The lower end of a gripper's upright needs a foot that ties on the front plate and parks the tool in its stand. Datum: the upright's axis at its lower end; x across, y back, z up, mm.
- Upright: 76.2 square, M8 threads at (±19.05, ±19.05), screwed from below.
- An 8 x 7 x 18 key, centred at (19.05, 35.7) along y, stands 3.5 up into slots of the upright and of a beam behind it.
- Front plate against y -38.1: M6 screws at x -48, 0 and 48, and 5 mm dowels at x ±32, all at z -6.
- Stand: upright 10 mm pins at (±28, 0), one round and one diamond; 8 mm guide posts at (±46.5, 0).
- A 4 mm hose leaves at the centre through a snap-in bush: hole Ø14, wall 2.2.
- Carries 6 kg when parked.
- Room: x ±65, y up to 55. 50 a year.

M6 threads have to enter the front edge, so this can't be thin sheet. At 12 mm there are 3 mm of metal on each side of the thread, and the row sits at mid-thickness as asked. It is milled from 6061, 116 x 84.

The M8 heads sink 8 mm from below, so none stands out where the tool parks; 4 mm stays under each head.

Two reamed Ø10 holes with 1 mm chamfers take the stand's pins and alone fix the parked place. The guide posts run in slots 9 wide and 29 long, free enough not to fight the pins.

The key's pocket is a light press fit, 3.5 deep, so half the key stands up into the slots. The dowel holes in the front edge are reamed for a press fit too.

The bush needs a 2.2 mm wall to snap behind. A Ø17 counterbore from above thins the plate to that at the centre.

CAD program (FreeCAD, mm):

```python
"""Foot plate. z = 0 on its underside, 12 below the upright's lower end. Ties the front plate to the upright. In the tool stand two pins locate it by its round holes; the slots take the stand's guides."""

import math

import FreeCAD as App
import Part
from FreeCAD import Vector


def corners(x, y):
    return [(x, y), (-x, y), (-x, -y), (x, -y)]


def tan(angle):
    return math.tan(math.radians(angle))


PIPE, PIPE_PITCH, PIPE_CORE = 9.73, 0.907, 8.8  # 1/8 pipe thread, ISO 228 and ISO 7
PITCH = {2: 0.4, 2.5: 0.45, 3: 0.5, 4: 0.7, 5: 0.8, 6: 1, 8: 1.25, PIPE: PIPE_PITCH}
CORE = {2: 1.6, 2.5: 2.05, 3: 2.5, 4: 3.3, 5: 4.2, 6: 5, 8: 6.8, PIPE: PIPE_CORE}
CLEAR = {2: 2.4, 2.5: 2.9, 3: 3.4, 4: 4.5, 5: 5.5, 6: 6.6, 8: 8.7}
SINK = {2: 4.2, 3: 6, 4: 8, 5: 9.5, 6: 11, 8: 13.6}  # counterbores
RUN_OUT = 2.5  # pitches of plain core under a blind thread
POINT = 140
EDGE = 1  # chamfer on the holes for the stand's pins
DOWEL_LEAD = 0.3
DOWEL_PRESS = 0.03
PROFILE = 76.2
SLOT_PITCH = 38.1
PROFILE_WALL = 2.2
HALF, SLOT_AT = PROFILE / 2, SLOT_PITCH / 2
CORES = corners(SLOT_AT, SLOT_AT)
FOOT_TOP = 73
HOSE_HOLE = 14
FOOT_BUSH_ROOM = 17  # leaves the foot plate as thin as the profile's wall round its bush
FOOT_W, FOOT_L, FOOT_T, FOOT_R = 116, 84, 12, 2
FOOT_SLOT_X, FOOT_SLOT_W, FOOT_SLOT_END = 46.5, 9, 14
FOOT_SLOT_START, FOOT_SINK, FOOT_TAP = -6, 8, 12
STAND_HOLES, STAND_D = [(-28, 0), (28, 0)], 10  # for the tool stand's round pin and diamond pin
FOOT_KEY_AT = (SLOT_AT, 35.7)
FOOT_KEY_W = 8
FOOT_KEY_L = 18
FOOT_KEY_IN = 3.5
FOOT_DOWEL_HOLE = 10.5
NEST_DOWEL_D = 5
FOOT_SCREWS = [(x, FOOT_TOP - FOOT_T / 2) for x in (-48, 0, 48)]
FOOT_DOWELS = [(x, FOOT_TOP - FOOT_T / 2) for x in (-32, 32)]


def bored(d, depth):
    """A flat-bottomed hole down from the origin."""
    return Part.makeCylinder(d / 2, depth, Vector(0, 0, -depth))


def drilled(d, depth):
    """A blind hole that ends in the drill's point."""
    length = d / 2 / tan(POINT / 2)
    tip = Part.makeCone(0, d / 2, length, Vector(0, 0, -depth - length))
    return bored(d, depth).fuse(tip)


def tapped(d, depth):
    return bored(d, depth).fuse(drilled(CORE[d], depth + RUN_OUT * PITCH[d]))


def counterbored(size, depth):
    return bored(CLEAR[size], FOOT_T).fuse(bored(SINK[size], depth))


def lead_in(d, size):
    return Part.makeCone(d / 2, d / 2 + size, size, Vector(0, 0, -size))


def reamed(d, depth):
    """A blind dowel hole with its lead-in."""
    return drilled(d, depth).fuse(lead_in(d, DOWEL_LEAD))


def seat(point, out):
    """A place whose z points out of a face."""
    return App.Placement(Vector(*point), App.Rotation(Vector(0, 0, 1), Vector(*out)))


def under(points, z):
    return [App.Placement(Vector(x, y, z), App.Rotation(Vector(1, 0, 0), 180)) for x, y in points]


def placed(tool, places):
    return [tool.transformed(place.toMatrix()) for place in places]


def slot(x, start, end, width, z):
    """A slot's face along y, with its end arcs centred at start and end."""
    r = width / 2
    a, b = Vector(x - r, start, z), Vector(x + r, start, z)
    c, d = Vector(x + r, end, z), Vector(x - r, end, z)
    return Part.Face(Part.Wire([
        Part.Arc(a, Vector(x, start - r, z), b).toShape(),
        Part.LineSegment(b, c).toShape(),
        Part.Arc(c, Vector(x, end + r, z), d).toShape(),
        Part.LineSegment(d, a).toShape(),
    ]))


def foot_blank():
    box = Part.makeBox(FOOT_W, FOOT_L, FOOT_T, Vector(-FOOT_W / 2, -HALF, 0))
    return box.makeFillet(FOOT_R, [e for e in box.Edges if e.BoundBox.ZLength > FOOT_T / 2])


def foot_slots():
    return [
        slot(x, FOOT_SLOT_START, FOOT_SLOT_END, FOOT_SLOT_W, 0).extrude(Vector(0, 0, FOOT_T))
        for x in (-FOOT_SLOT_X, FOOT_SLOT_X)
    ]


def key_seat(press):
    x, y = FOOT_KEY_AT
    reach = (FOOT_KEY_L - FOOT_KEY_W) / 2
    plan = slot(x, y - reach, y + reach, FOOT_KEY_W - press, FOOT_T - FOOT_KEY_IN)
    return plan.extrude(Vector(0, 0, FOOT_KEY_IN))


def foot_edge(points):
    return [seat((x, -HALF, FOOT_T / 2), (0, -1, 0)) for x, _ in points]


hose_hole = bored(HOSE_HOLE, FOOT_T).fuse(bored(FOOT_BUSH_ROOM, FOOT_T - PROFILE_WALL))
stand_hole = bored(STAND_D, FOOT_T).fuse(lead_in(STAND_D, EDGE))

plate = foot_blank()
plate = plate.cut(foot_slots())
plate = plate.cut(hose_hole.translated(Vector(0, 0, FOOT_T)))
plate = plate.cut(placed(counterbored(8, FOOT_SINK), under(CORES, 0)))
plate = plate.cut(placed(stand_hole, under(STAND_HOLES, 0)))
plate = plate.cut(key_seat(DOWEL_PRESS))
plate = plate.cut(placed(tapped(6, FOOT_TAP), foot_edge(FOOT_SCREWS)))
plate = plate.cut(placed(reamed(NEST_DOWEL_D - DOWEL_PRESS, FOOT_DOWEL_HOLE), foot_edge(FOOT_DOWELS)))

result = plate.removeSplitter()
Part.show(result)
```
